An operator changes how far a gripper's needles come out by moving the piston's lower stop. Heights are from the foot of the cylinder body.
- Body: M18x1 thread from 16.5 to 22, 21 bore above it with a floor at 22, a plain 18.05 bore from 11.5 to 16.5, which backs the part opposite the side screw, and an open Ø26 room below 11.5. Assembly is from above.
- Piston: its underside must stop anywhere from 35.1 to 41.1. It has a 9 bore, 13.2 deep and open below, which needs a sealed guide and a vent to the open air.
- An air inlet at 34 must never be covered.
- A side screw at 14 locks the setting on the thread.
- Tool: a one-euro coin, 2.33 thick.
- O-rings have 1.5 cord; 8 bar presses down with 226 N.
- 1,000 a year.

Six millimetres of range at 1 mm pitch is six turns, fine enough to set by hand. I turn the part from 7075 and anodise it; the thread is cut 0.13 small to leave room for the coating.

At the longest stroke a sealed collar rests on the bore's floor, so the floor takes the load and not the thread. Fully raised, the collar's top is at 32.4, still below the air inlet. A 12.5 stalk goes on up to the shoulder that stops the piston, and from there a guide of 8.65 enters the piston's bore. It is loose by 0.35, so only its seal touches.

The inside is hollowed from the foot to 14 and then 10 mm, and a 3 mm hole at the top vents the piston. The thread is 16.5 long, so the lock screw meets it at every setting. A 2.5 slot takes the coin.

The part in CadQuery (millimetres):

```python
"""Adjuster. Its heights are from its own foot, which at the longest stroke is FOOT_SINK above the foot of the cylinder body; BASE_H, BORE_FLOOR and PISTON_Z are from the body's foot."""

import math
import cadquery as cq

STROKE = 7
LEAD_IN = 0.3
DRILL_POINT = 140
SHANK_L = 30.6
BLOCK_H = 20.5
BASE_H = SHANK_L + BLOCK_H
BORE_D, BORE_FLOOR = 21, 22
FINE_D = 18
FINE_PITCH = 1
GROOVE_W = 2
GROOVE_DEPTH = 1.3
PLAY = 0.12  # off each sliding diameter; the anodising takes up 0.05 of it
RAMP, RAMP_ANGLE = 0.3, 20  # ISO 3601-2 lead-in that a seal passes, its edges rounded by tumbling
RAMP_L = RAMP / math.tan(math.radians(RAMP_ANGLE))
DISC_H = 4.4
CAVITY_D = 9
BUFFER_H = 4.6
FOOT_SINK, FOOT_L = 3.5, 16.5
NECK_D, STALK_D = 16.4, 12.5
HOLLOW_D, HOLLOW_H, CORE_D, CORE_H, VENT_D = 14, 20.3, 10, 29, 3
ADJUSTER_L, GUIDE_RING_H = 44.2, 41.6
GUIDE_PLAY = 0.35  # only the guide's seal touches the piston
COIN_SLOT_W, COIN_SLOT_H = 2.5, 3  # one-euro coin, 2.33 thick
PISTON_Z = BASE_H - BUFFER_H - STROKE - DISC_H
COLLAR_H, SHOULDER_H = BORE_FLOOR - FOOT_SINK, PISTON_Z - FOOT_SINK


def point_length(d, angle=DRILL_POINT):
    return d / 2 / math.tan(math.radians(angle / 2))


def half_section(points):
    """A closed outline of (radius, height) points, to be revolved about Z."""
    return cq.Workplane("XZ").polyline(points).close()


def drilled(d, depth):
    """A hole up from z = 0 with its drill point."""
    points = [(0, 0), (d / 2, 0), (d / 2, depth), (0, depth + point_length(d))]
    return half_section(points).revolve(360, (0, 0, 0), (0, 1, 0))


def ring_groove(bore, height, play=PLAY):
    """The corners of an O-ring groove, going up a shaft that slides in that bore."""
    outer, root = (bore - play) / 2, bore / 2 - GROOVE_DEPTH
    low, high = height - GROOVE_W / 2, height + GROOVE_W / 2
    return [(outer, low), (root, low), (root, high), (outer, high)]


foot, neck, collar, guide = FINE_D / 2, NECK_D / 2, (BORE_D - PLAY) / 2, (CAVITY_D - GUIDE_PLAY) / 2
start, top = 0.7 * FINE_PITCH, COLLAR_H + DISC_H
section = [
    (VENT_D / 2, 0), (foot - start, 0), (foot, start), (foot, FOOT_L), (neck, FOOT_L), (neck, COLLAR_H), (collar, COLLAR_H),
    *ring_groove(BORE_D, COLLAR_H + DISC_H / 2), (collar, top - LEAD_IN), (collar - LEAD_IN, top), (STALK_D / 2, top),
    (STALK_D / 2, SHOULDER_H), (guide, SHOULDER_H), *ring_groove(CAVITY_D, GUIDE_RING_H, GUIDE_PLAY),
    (guide, ADJUSTER_L - RAMP_L), (guide - RAMP, ADJUSTER_L), (VENT_D / 2, ADJUSTER_L)]

coin_slot = cq.Workplane("XY").box(2 * FINE_D, COIN_SLOT_W, COIN_SLOT_H, centered=(True, True, False))
adjuster = (
    half_section(section)
    .revolve(360, (0, 0, 0), (0, 1, 0))
    .cut(drilled(HOLLOW_D, HOLLOW_H))
    .cut(drilled(CORE_D, CORE_H))
    .cut(coin_slot)
)

result = adjuster
```
